We need a point under each end of a 1,150 kg field robot for a tow rope or a trailer strap, and for a jack to stand under. There are two at each end, so 160 a year.

It hangs from a welded S235 axle beam, 101.6 mm square with 4.8 mm walls and 9.6 mm corner radii. Take the middle of the beam's underside as zero. A thin tray lies 110 to 112 mm below, with a slot 86 mm along the direction of travel and 18 mm across for your part to pass. The shackle has a 30 mm pin and must go in below the tray. Nothing may hang lower than 380 mm below zero, because of the crop.

Loads at the shackle are 5 kN along the travel and 1.5 kN sideways. The jack pushes up with 6 kN. Expect mud and rain.

A flat plate standing along the direction of travel takes the large pull on its strong side, and one laser cut makes it. I use 12.7 mm S355, which passes the 18 mm slot and welds to the beam.

It is 80 mm wide, which keeps the weld on the 82 mm flat between the beam's corner radii. The 40 mm hole takes the 30 mm pin with room to tilt. Its centre lies 180 mm down, so 48 mm of plate shows between tray and hole for the shackle.

At the weld, 5 kN x 180 mm over 13,550 mm³ is 66 MPa, and 1.5 kN sideways over 2,150 mm³ adds 126. Together that is 192 MPa against the plate's yield of 355. The beam's 4.8 mm S235 wall is the weaker side of the weld. By effective width it holds 21 kN at each end of the plate, 75 mm apart, or 1.6 kN m along the travel. By yield lines it holds 0.94 kN m sideways, with a 5 mm fillet along each face of the plate. The loads bring 0.9 and 0.27 kN m, so they use 0.9/1.6 + 0.27/0.94, or 85% of what the wall can take. The lower end is a half round about the hole, leaving a 20 mm ring, and ends 220 mm down. The jack's 6 kN bends that ring: about 0.32 x 6 kN x 30 mm over 847 mm³, or 68 MPa. The jack meets a round edge only 12.7 mm wide, which can slide off a flat, muddy head, and the tray's 18 mm slot lets no wider foot pass. So I call for a jack with a cupped head in the robot's handbook, the cup 60 mm across inside and 8 mm deep. The eye stands on the cup's floor, and the rim stops it after 5 mm along the travel or 12 mm sideways. Powder coating follows welding.

The part in build123d (millimetres):

```python
"""Tow eye. For towing and lashing; a jack with a cupped head stands under it.

The origin is the hole's centre, on one face of the plate, 180.4 below the beam's underside; x runs along the travel and y up.
FRAME_TOP and TOW_Z are heights above the ground.
"""

from build123d import *

PLATE_13 = 12.7
RAIL_H = 101.6
FRAME_TOP = 782
FRAME_LOW = FRAME_TOP - RAIL_H
TOW_Z = 500
TOW_W = 80
TOW_HOLE = 40
CUT = Mode.SUBTRACT

with BuildPart() as part:
    with BuildSketch():
        Circle(TOW_W / 2)
        Rectangle(TOW_W, FRAME_LOW - TOW_Z, align=(Align.CENTER, Align.MIN))
        Circle(TOW_HOLE / 2, mode=CUT)
    extrude(amount=PLATE_13)

result = part.part
```
